In a tap's spray head a sliding valve sends water either to an aerator or to a ring of jets, and this piece provides the seat that shuts off the jets. Set z = 0 at the shoulder of the spray face, on which it stands. There it fits over a 14.9 mm spigot with a 12.5 x 1.5 mm O-ring at z = 2.8, where the spigot steps down to 12.7 mm; the ledge at z = 2 carries the ring, and the step is open above. Four ribs of the housing hold it down at z = 16.55. The valve's 12.5 mm head moves inside it and carries a flat rubber seal, 13 mm outside, behind a 9.8 mm lip that must pass through the seat; the seal should meet the seat at z = 14.55. At assembly the valve's 10.4 mm shank goes up through the seat, before it gets its O-rings. Water for the jets flows through the seat and down between this piece and a housing of 19.5 mm bore. Water up to 75 C and 5 bar; 20,000 a year.

The piece is an upturned cup with a hole in its top. Acetal keeps its size in hot water and moulds to a smooth seat.

The seat must lie outside the valve's 9.8 mm lip and 10.4 mm shank, and inside its 13 mm seal. I make it a raised ring from 10.8 to 11.6 mm in diameter, 0.7 mm high. So narrow a ring, only 0.4 mm wide, seals with little force from the thumb.

The cup is 17.6 mm outside at its mouth, which leaves about 1 mm all round for the water to the jets. Its wall is some 1.2 mm. The bore is about 15.1 mm at the O-ring, squeezing it by 20%, and the mouth flares so that it slips over the ring without cutting it.

With the seat shut, 5 bar inside lifts the cup with about 40 N (80 mm2), besides the valve's own push. The housing's ribs take that on the flat top, so it needs no fastening. Slight draft inside and out lets it leave the mould.

The model, in OpenSCAD:

```openscad
// Seat cup. It carries the upper seat, past which the water runs down its outside to the jets. Its mouth slips over an O-ring on the spray face.
// The brief's z = 0, the spray face's shoulder, is z = -87.5 here; the mouth lies 0.1 mm above it, as play under the ribs.

$fn = 96;

POPPET_Z = -77;
POPPET_H = 5.6;
SEAT_RING_T = 1.5;
// the raised flat seat: inner radius, width, bite into the seal
SEAT_R = 5.4;
SEAT_W = 0.4;
SEAT_BITE = 0.25;
UPPER_FACE = POPPET_Z + POPPET_H / 2 + SEAT_RING_T;
UPPER_SEAT = UPPER_FACE - SEAT_BITE;
CUP_R = 8.8;
CUP_BORE = 7.5;
CUP_TOP = UPPER_SEAT + 2;
CUP_Z = -87.5;

mouth = CUP_Z + 0.1;
crest = SEAT_R + SEAT_W;

module cup() {
    rotate_extrude()
        polygon([
            [SEAT_R, UPPER_SEAT],
            [SEAT_R, CUP_TOP],
            [CUP_R - 0.9, CUP_TOP],
            [CUP_R - 0.15, CUP_TOP - 0.8],
            [CUP_R, mouth],
            [CUP_BORE + 0.45, mouth],
            [CUP_BORE + 0.07, mouth + 0.8],
            [CUP_BORE - 0.06, UPPER_SEAT + 0.7],
            [crest + 0.7, UPPER_SEAT + 0.7],
            [crest, UPPER_SEAT]
        ]);
}

cup();
```
